One side wall of a robot's winch box, one a year. Millimetres: x forward from the swivel axis, z up from the floor.

Outside: eight drives at x ±52, z 635, 735, 835, 935. Each has a 50 pilot, 5 long, and four M5 on a 94 circle at 45°; peak 27 N·m. Each turns a hexagon shaft from inside, 25.4 over its corners, with a round end of 21.8. The shaft must stay in when its drive is off.

Inside:
- turntable edge, z 552–572: M6 at x −100, −40, 20, 80; 6 mm pins at −116, 96; all z 562
- rear wall: M5 at x −120, z 630, 785, 940
- front tie: M5 at x 100, z 770, 800
- head: M6 at x ±23, ±69, z 1064; pins at ±52, z 1036; it presses down with 6.8 kN

Cable clamps bear on the rear edge, x −125: M4 at z 686, 734, 861, 909.

Eight accurate bores and four neighbours in one flat wall call for a plate of 6061, milled from both sides, with the rear-edge threads drilled in a jig.

The thickness comes from the drives. Each seat is 50 mm across and 6 mm deep for the 5 mm pilot. Behind it stays a 6 mm lip with a 23 mm hole. The shaft's 21.8 mm round end passes the lip, but its 25.4 mm corners don't, so a drive comes off alone. That makes 12 mm.

Strength is no issue. Across a row of bores 12 × 230 − 2 × 438 = 1,880 mm² is left, and 6.8 kN gives under 4 MPa.

The drives' M5 holes are threaded, so they are screwed on from outside. The other walls' and the head's screws pass through plain holes. Pin holes are 0.02 mm over size, so the plate slides off its pins. The upper corners are cut back, and there is a rounded window, 60 × 28 mm, near the top rear.

The model, in CadQuery:

```python
"""Motor plate. The near one. Its x and y are the robot's x and z, its top face is the outer one."""

import math
import cadquery as cq

CLEAR = {3: 3.4, 4: 4.5, 5: 5.5, 6: 6.6, 8: 9, 16: 17.5}
THREAD_PITCH = {3: 0.5, 4: 0.7, 5: 0.8, 6: 1, 8: 1.25}
LEAD = 0.5  # lead-in chamfer
PIN_SLIP = 0.02  # on the hole of a piece that comes off its pins
DOWEL_D = 6
FOOT_TOP = 232
COLLAR_H = 49
COLUMN_L = 238
COLUMN_Z = FOOT_TOP + COLLAR_H
TOP_H = 26
TOP_Z = COLUMN_Z + COLUMN_L + TOP_H
HUB_T = 7
BOX_Z = TOP_Z + HUB_T
BOX_REAR = -125
BOX_FRONT = 105
BOX_TOP = 1082
MOTOR_PLATE_T, TABLE_T, WALL_T = 12, 20, 10
MOTOR_PLATE_OUTLINE = ((BOX_REAR, BOX_Z), (BOX_FRONT, BOX_Z), (BOX_FRONT, 1000), (90, BOX_TOP), (-90, BOX_TOP), (BOX_REAR, 975))
PEEP_AT, PEEP_SIZE = (-60, 996), (60, 28)
ROWS, COLUMN_X = (935, 835, 735, 635), 52
TABLE_SCREWS_X, TABLE_DOWELS_X = (-100, -40, 20, 80), (-116, 96)
WALL_SCREWS_Z = (630, 785, 940)
TIE_SCREWS_Z = (770, 800)
LAP_SCREWS = [(x, 1064) for x in (-69, -23, 23, 69)]
LAP_DOWELS = [(x, 1036) for x in (-52, 52)]
BOARDS_Z = (885, 710)
DRIVE_PLUG_PITCH = 24
LEAD_CLAMP_SCREWS_Z = [z + s * DRIVE_PLUG_PITCH for z in BOARDS_Z for s in (-1, 1)]
DRIVE_PILOT = 50
DRIVE_PCD = 94
CATCH_D, CATCH_T = 23, 6  # the motor plate's lip, which holds a drum shaft while its drive is out
DRIVES_AT = [(x, z) for z in ROWS for x in (COLUMN_X, -COLUMN_X)]  # tendon pairs 1 to 8


def polar(r, angle, centre=(0, 0)):
    return (centre[0] + r * math.cos(math.radians(angle)), centre[1] + r * math.sin(math.radians(angle)))


def circle_of(pcd, count, start=0, centre=(0, 0)):
    return [polar(pcd / 2, start + 360 * i / count, centre) for i in range(count)]


def tap_depths(d):
    """Thread and drill depth of a blind tapped hole."""
    return 3 * d, 3 * d + 3 * THREAD_PITCH[d]


def drive_screws():
    return [p for at in DRIVES_AT for p in circle_of(DRIVE_PCD, 4, 45, at)]


WALL_SCREWS = [(BOX_REAR + WALL_T / 2, z) for z in WALL_SCREWS_Z]
TIE_SCREWS = [(BOX_FRONT - WALL_T / 2, z) for z in TIE_SCREWS_Z]
TABLE_SCREWS = [(x, BOX_Z + TABLE_T / 2) for x in TABLE_SCREWS_X]
TABLE_DOWELS = [(x, BOX_Z + TABLE_T / 2) for x in TABLE_DOWELS_X]


def lead_clamp_holes(d):
    """Blind tapped holes in a motor plate's rear edge: the thread, and the tap drill beyond it."""
    thread, drill = tap_depths(d)
    edge = cq.Workplane("YZ", origin=(BOX_REAR, 0, MOTOR_PLATE_T / 2)).pushPoints([(z, 0) for z in LEAD_CLAMP_SCREWS_Z])
    return edge.circle(d / 2).extrude(thread).union(edge.circle((d - THREAD_PITCH[d]) / 2).extrude(drill))


plate = cq.Workplane("XY").polyline(MOTOR_PLATE_OUTLINE).close().extrude(MOTOR_PLATE_T).edges("|Z").fillet(3)

# drive pilots, each with its catch lip
plate = (
    plate.faces(">Z").workplane(origin=(0, 0, MOTOR_PLATE_T))
    .pushPoints(DRIVES_AT).cboreHole(CATCH_D, DRIVE_PILOT, MOTOR_PLATE_T - CATCH_T)
    .faces(">Z").edges(cq.selectors.RadiusNthSelector(-1)).chamfer(LEAD)
    .faces("<Z").edges(cq.selectors.RadiusNthSelector(-1)).chamfer(LEAD)
)

result = (
    plate.faces(">Z").workplane(origin=(0, 0, MOTOR_PLATE_T))
    .pushPoints([PEEP_AT]).slot2D(*PEEP_SIZE).cutThruAll()
    .pushPoints(drive_screws()).hole(5)
    .pushPoints(WALL_SCREWS + TIE_SCREWS).hole(CLEAR[5])
    .pushPoints(TABLE_SCREWS + LAP_SCREWS).hole(CLEAR[6])
    .pushPoints(TABLE_DOWELS + LAP_DOWELS).hole(DOWEL_D + PIN_SLIP)
    .cut(lead_clamp_holes(4))
)
```
